It closes the right side of a truck's mast well, at hand height, and carries only a lamp, a lamp box with an emergency stop button, a sensor guard and covers. 100 a year, indoors.

Points are (back from a bulkhead's rear face, up from the floor), in mm:

- M8 threads in the frame: (55, 128), (405, 128), (405, 162), (680, 433), (680, 913), (680, 1400), (57, 1400), (211, 1400).
- Top covers, 4.8 mm screws from outside, at height 1436: 1, 57, 217, 268, 428, 479, 639 back.
- Lamp, M5 from inside: (545, 1254), (545, 1306); cable at (545, 1280).
- Lamp box, M5 from outside: (491, 1226), (427, 1334); cable at (459, 1260).
- Sensor guard, M5 from outside: (719, 740), (791, 740); 26 mm grommet at (720, 360).
- Wheel hood below: top at 108, rising to 278 between corners at 561 and 613 back, which are rounded 60 at the foot and 150 at the head; from 747 back it curves down again with a radius of 150.
- The side frame ahead ends at height 1422.

The wall is a large flat sheet with many holes and little load. It is cut in one go from 5 mm mild steel, S235, and powder coated. There are no bends. At 5 mm the sheet can be tapped M5 for the lamp box and sensor guard, which are screwed on from outside and so need no nuts behind. The other holes are clear: 9 mm for the frame's M8, 5.5 mm for the covers and the lamp.

The lower edge follows the wheel hood with a 2.5 mm gap. At the top a short tongue runs forward over the side frame, 2 mm above it, to hold the first cover screw. Above the rearmost frame screws the top steps down from 1,448 to 1,402 mm.

Two 30 mm holes let the cables of the lamp and the lamp box through, and a 26 mm one takes the grommet. The sheet also has a 46 mm lifting eye, for the wall alone, which weighs 40 kg. Without a mark, someone may hook up the whole 3 t truck there, which a screwed-on 5 mm sheet isn't made to carry. So a printed polyester label, 80 x 40 mm, says "wall only, 50 kg" in letters 10 mm high. It is stuck on the outside, just under the eye, after coating, and the order must call for it.

People touch these edges, so the cut edges are chamfered 0.3 mm on both faces before coating. The program draws them sharp, so the order must call for the chamfers.

The part in build123d (millimetres):

```python
"""Right wall. x is the brief's distance back plus 735, y is the height above the floor, and z runs outward from the wall's inside face."""

from build123d import *

CLEAR = {3: 3.2, 4: 4.5, 5: 5.5, 6: 6.6, 8: 9, 10: 11, 12: 13.5, 16: 17.5}
SHOULDER_PITCH = 211
SHOULDER_Y = 872
SHOULDER_SCREWS = (-80, 80)
SHOULDER_SCREW_Z = 1436
SHORT_SHOULDER_Y = 736
WALL_T = 5
WALL_END = 1540
WALL_TOP = 1448
LAMP_BOX_Y = 1194
LAMP_BOX_Z = 1280
LAMP_Y = 1280
LAMP_BOX_SCREWS, LAMP_SCREWS = [(32, -54), (-32, 54)], [(0, -26), (0, 26)]
SENSOR_GUARD_SCREWS = [(1454, 740), (1526, 740)]
GROMMET = (1455, 360)
FRAME_TOP = 1422
FLOOR_GAP = 45
BAY_REAR = 735
LEG_END = 1632
LEG_TOP = 278
WHEEL_HOOD = [(LEG_END, FLOOR_GAP), (LEG_END, LEG_TOP, 150), (1348, LEG_TOP, 150), (1296, 108, 60), (765, 108, 16), (765, FLOOR_GAP)]
POST_Y = 1415
WALL_RAIL_Z = 1400
POST_SCREWS, WALL_RAIL_SCREWS, LEG_SCREWS = (433, 913, 1400), (792, 946), [(790, 128), (1140, 128), (1140, 162)]


def outline(corners, on=Plane.XY):
    """A sketch through corners (u, v) or (u, v, radius)."""
    with BuildSketch(on) as sketch:
        with BuildLine():
            Polyline([c[:2] for c in corners], close=True)
        make_face()
        for u, v, r in (c for c in corners if len(c) > 2):
            fillet(sketch.vertices().sort_by_distance((u, v))[0], r)
    return sketch.sketch


def discs(d, places=((0, 0),), on=Plane.XY):
    with BuildSketch(on) as sketch:
        with Locations(*places):
            Circle(d / 2)
    return sketch.sketch


def grid(us, vs):
    return [(u, v) for u in us for v in vs]


def beside(path, t):
    """The path that runs t to the left of a path of corners (u, v, radius)."""
    ways = [(Vector(*b[:2]) - Vector(*a[:2])).normalized() for a, b in zip(path, path[1:])]
    out = []
    for c, a, b in zip(path, [ways[0], *ways], [*ways, ways[-1]]):
        step = Vector(-(a + b).Y, (a + b).X) * (t / (1 + a.dot(b)))
        out.append((c[0] + step.X, c[1] + step.Y, *(r - t if a.cross(b).Z > 0 else r + t for r in c[2:])))
    return out


def cut(sketch, depth=None):
    """Cuts a sketch through all, or to a depth along its normal."""
    extrude(sketch, depth or 4000, both=not depth, mode=Mode.SUBTRACT)


def shoulder_screws():
    return grid([SHORT_SHOULDER_Y, *(SHOULDER_Y + k * SHOULDER_PITCH + u for k in range(3) for u in SHOULDER_SCREWS)], [SHOULDER_SCREW_Z])


def wall_screws():
    return [*LEG_SCREWS, *grid([POST_Y], POST_SCREWS), *grid(WALL_RAIL_SCREWS, [WALL_RAIL_Z])]


s = 1

front, step = BAY_REAR + 1, POST_Y + 14
with BuildPart() as p:
    extrude(outline([(front, 110), (WALL_END, 110), (WALL_END, 1402, 30), (step, 1402), (step - 6, 1420), (step - 32, WALL_TOP, 8), (front - 26, WALL_TOP), (front - 26, FRAME_TOP + 2), (front, FRAME_TOP + 2)]), WALL_T)
    cut(outline(beside(WHEEL_HOOD, -2.5)))
    cut(discs(46, [(1490, 1355)]))  # lifting eye; a label under it says "wall only, 50 kg"
    cut(discs(CLEAR[8], wall_screws()))
    cut(discs(CLEAR[5], [*shoulder_screws(), *[(LAMP_Y, LAMP_BOX_Z + v) for _, v in LAMP_SCREWS]]))
    cut(discs(5, [(LAMP_BOX_Y + s * u, LAMP_BOX_Z + v) for u, v in LAMP_BOX_SCREWS]))
    cut(discs(30, [(LAMP_BOX_Y, LAMP_BOX_Z - 20), (LAMP_Y, LAMP_BOX_Z)]))  # cable ways
    if s > 0:
        cut(discs(5, SENSOR_GUARD_SCREWS))
        cut(discs(26, [GROMMET]))

result = p.part
```
